This part closes the motor end of a robot joint and carries the motor shaft's rear bearing. Heights count outward from the housing's end face, angles about the joint's axis.

- Housing: bore 70.05 mm; four M3 threads on radius 48 at 42, 138, 222 and 318°. Standoffs with M3 studs clamp the part there.
- Bearing 30 × 42 × 7, from −6.1 to +0.9. Its outer ring must slide, pushed by a wave washer on its outer side, 1.5 high when free and 0.6 as fitted.
- Motor windings reach −3, between radii 26.1 and 33. The rotor ends at −7.
- A turning brake lining begins at +3.5, out to radius 18.5.
- A brake pin's bush, 10.04 mm outside and 5 long under its rim, is pressed in at radius 29, 90°.
- Wires rise at 0° inside the housing's wall (radius 54.5) and need 10 mm. Their clip grips a 3 mm edge.
- Loads are light; the bearing must run true to the bore.
- 6,000 a year.

The bearing has to be centred on the housing's bore, so seat and spigot belong on one turned piece. Both open toward the motor and can be cut in one clamping. Loads are light, so 6061-T6 bar will do.

The 70 mm spigot has 0.025 mm of play a side and is 2 mm long, which leaves 1 mm to the windings. The bearing sits deeper than that, so a hub with a 2.5 mm wall reaches down inside the windings, 2.6 mm clear of them. The 42 mm seat ends at a 1.5 mm lip, which backs the wave washer.

The plate is 3 mm thick for the wire clip, and its outer face stays 0.5 mm below the brake lining. Under the pin, plate and spigot together give the bush its 5 mm of length in a 10 mm hole. A flat milled 41 mm from the axis leaves the wires 13.5 mm to the housing's wall, and still keeps 3.6 mm of metal beside the nearest screw holes.

The part in build123d (millimetres):

```python
"""Large rear plate. Z points outward, and the housing's end face lies at z = 30.8."""

import math
from build123d import *

class Sizes:
    """A set of named sizes."""

    def __init__(self, **sizes):
        vars(self).update(sizes)


LEAD_IN = 0.4
CLEAR = {2: 2.4, 2.5: 2.9, 3: 3.4, 4: 4.5, 5: 5.5, 6: 6.6, 8: 8.5}
LARGE_RIM = Sizes(name="Large", d=116, width=13, rim=46, neck=42.5, bore=39, land=2.2, tooth=1.5, half=4.2, screw=4, screw_r=51, seat=7.5, length=16, sink=8, gap=5, pin=(2, 8))
STANDOFF, CAP_POST, BOARD_T, DISC_T, WEB_T, REAR_T, REAR_SPIGOT = 14, 8, 1.6, 3, 8, 3, 2
SEAL_TRACK_T = 1.5
LINING_T = 1
STAR_T = 1.5
WAVE_T = 0.6
HUB_T = 1
READER = (3.6, 6, 3)
TUBE_NUT_T = 2
CLIP_WALL = 0.8


def module(**sizes):
    """The sizes of one joint module, with the levels that follow from them, from the output face up to the cap screws."""
    j = Sizes(**sizes)
    j.r = j.rim.d / 2
    j.mate = j.mouth - j.rim.width / 2
    j.roller_z = j.mouth + j.ring_t
    j.disc_z = j.roller_z + j.roller[2]
    j.cup_z = j.disc_z + DISC_T
    j.hollow_z = j.cup_z + j.boss[2] + 2 - j.cup_screw[1]
    j.spline_z = j.cup_z + j.cup_length
    j.web_z = j.spline_z + j.spline_w
    j.motor_z = j.web_z + WEB_T
    j.stack_z = j.motor_z + 1 + j.winding
    j.spigot_z = j.stack_z + j.stack + j.winding + 1
    j.plate_z = j.spigot_z + REAR_SPIGOT
    j.deck = j.plate_z + REAR_T
    j.front_z, j.rear_z = j.motor_z - j.ball[2], j.deck - 1.5 - WAVE_T - j.ball[2]
    j.collar_z = j.motor_z - j.ball_flange[1]
    j.star_z = j.deck + 0.5 + LINING_T
    j.encoder_z = j.star_z + STAR_T + LINING_T + j.disc_spring.fitted
    j.clip_z = j.encoder_z + HUB_T
    j.shaft_z, j.shaft_top = j.spline_z - j.clip.t - 1.5, j.clip_z + j.clip.t + 1.5
    j.steady_z = j.shaft_top - 0.5 - j.steady[2]
    j.board_z = j.deck + STANDOFF
    j.track_z = j.board_z - READER[2] - 0.5
    j.board_top = j.board_z + BOARD_T
    j.post_top = j.board_top + CAP_POST
    j.tube_z, j.tube_top = j.hollow_z - j.cup_screw[0], j.track_z + TUBE_NUT_T + 0.2
    j.tube_r, j.board_hole = j.steady[0] / 2, j.steady[0] - 1
    j.cup_screws = circle_of(j.cup_screw_r, j.screws)
    j.cup_dowels, j.cup_dowel_hole = circle_of(j.cup_dowel_r, 2, 180 / j.screws), j.cup_dowel[0] + 0.05  # H12, for spring pins ISO 8752
    j.journal_r = j.seal[0] / 2 - SEAL_TRACK_T
    j.posts = [polar(j.post_r, a) for a in j.post_angles]
    j.pin_at = polar(j.pin_r, j.pin_angle)
    j.clip_at = (j.flat + CLIP_WALL + j.clip_d / 2, j.clip_y)
    return j


def polar(r, angle):
    return r * math.cos(math.radians(angle)), r * math.sin(math.radians(angle))


def circle_of(r, count, start=0):
    return [polar(r, start + 360 * k / count) for k in range(count)]


LARGE = module(
    name="Large", rim=LARGE_RIM, mouth=-64, wall=3.5, port_r=57.2, blend=8, rim_z=33, cap_top=67, cap_round=12, floor=3, gear_wall=50,
    ring_t=7, ring_screw_r=50.5, screw=4, screws=8, ring_screw=10, seal=(70, 80, 5), roller=(60, 90, 13), shim=75, hollow_r=22, flange_web=4.4,
    gear=25, gear_limits=(140, 204, 369), spline_r=42.5, spline_w=10, spline_screw_r=37.5, spline_screws=12, spline_screw=16,
    cup_r=31.75, cup_length=21.8, boss=(20, 40, 6), cup_screw_r=15, cup_screw=(6, 20), cup_dowel_r=17, cup_dowel=(4, 18),
    stator_r=35, stack=20, winding=4, gap_r=25.5, rotor_r=20, ball=(30, 42, 7), ball_flange=(45, 1.5), shaft_r=12.5, across=23.5, tube=(16, 2), steady=(15, 21, 4),
    disc_spring=Sizes(t=0.6, free=1.4, fitted=0.8, newtons=215), clip=Sizes(d=25, t=1.2, groove=23.9, width=3, lug=4.4, gap=4, hole=2),  # DIN 471
    post_r=48, post_angles=(42, 138, 222, 318), pin_r=29, pin_angle=90, pin_d=5, collar_d=10, star_root=21, star_arm=6, track_r=(13, 21), board_r=47, flat=41, clip_y=20, rated=105, peak=150,
    sockets={"tube": (-33, 0), "port": (24.5, 10), "motor": (24.5, -8)}, bus_d=3.2, clip_d=3.5)
UP = (Align.CENTER, Align.CENTER, Align.MIN)
DOWN = (Align.CENTER, Align.CENTER, Align.MAX)


def profile(*corners, plane=Plane.XZ):
    """A closed sketch through corners (u, v), (u, v, chamfer) or (u, v, 0, radius)."""
    with BuildSketch(plane) as sketch:
        Polygon(*[c[:2] for c in corners], align=None)
        for c in corners:
            corner = sketch.vertices().sort_by_distance((*c[:2], 0))[0] if len(c) > 2 else None
            if len(c) == 3:
                chamfer(corner, c[2])
            elif len(c) == 4:
                fillet(corner, c[3])
    return sketch.sketch


def above(z):
    return Plane.XY.offset(z)


def holes(plane, points, d, depth):
    """Holes that go from a plane against its normal; with a negative depth, along it."""
    with Locations(plane), Locations(*points):
        Cylinder(d / 2, abs(depth), align=DOWN if depth > 0 else UP, mode=Mode.SUBTRACT)


def rear_plate_section(j):
    seat, pilot, edge = j.ball[1] / 2, j.stator_r, j.post_r + 3.8
    return profile((seat, j.rear_z, LEAD_IN), (seat + 2.5, j.rear_z), (seat + 2.5, j.spigot_z), (pilot, j.spigot_z, LEAD_IN), (pilot, j.plate_z), (edge, j.plate_z), (edge, j.deck, 0.3),
                   (seat - 2.5, j.deck), (seat - 2.5, j.deck - 1.5), (seat, j.deck - 1.5))


j = LARGE

with BuildPart() as plate:
    revolve(rear_plate_section(j), Axis.Z)
    split(bisect_by=Plane.YZ.offset(j.flat), keep=Keep.BOTTOM)  # the wires come up here
    holes(above(j.deck), j.posts, CLEAR[3], REAR_T)
    holes(above(j.deck), [j.pin_at], 2 * j.pin_d, j.deck - j.spigot_z)

result = plate.part
```
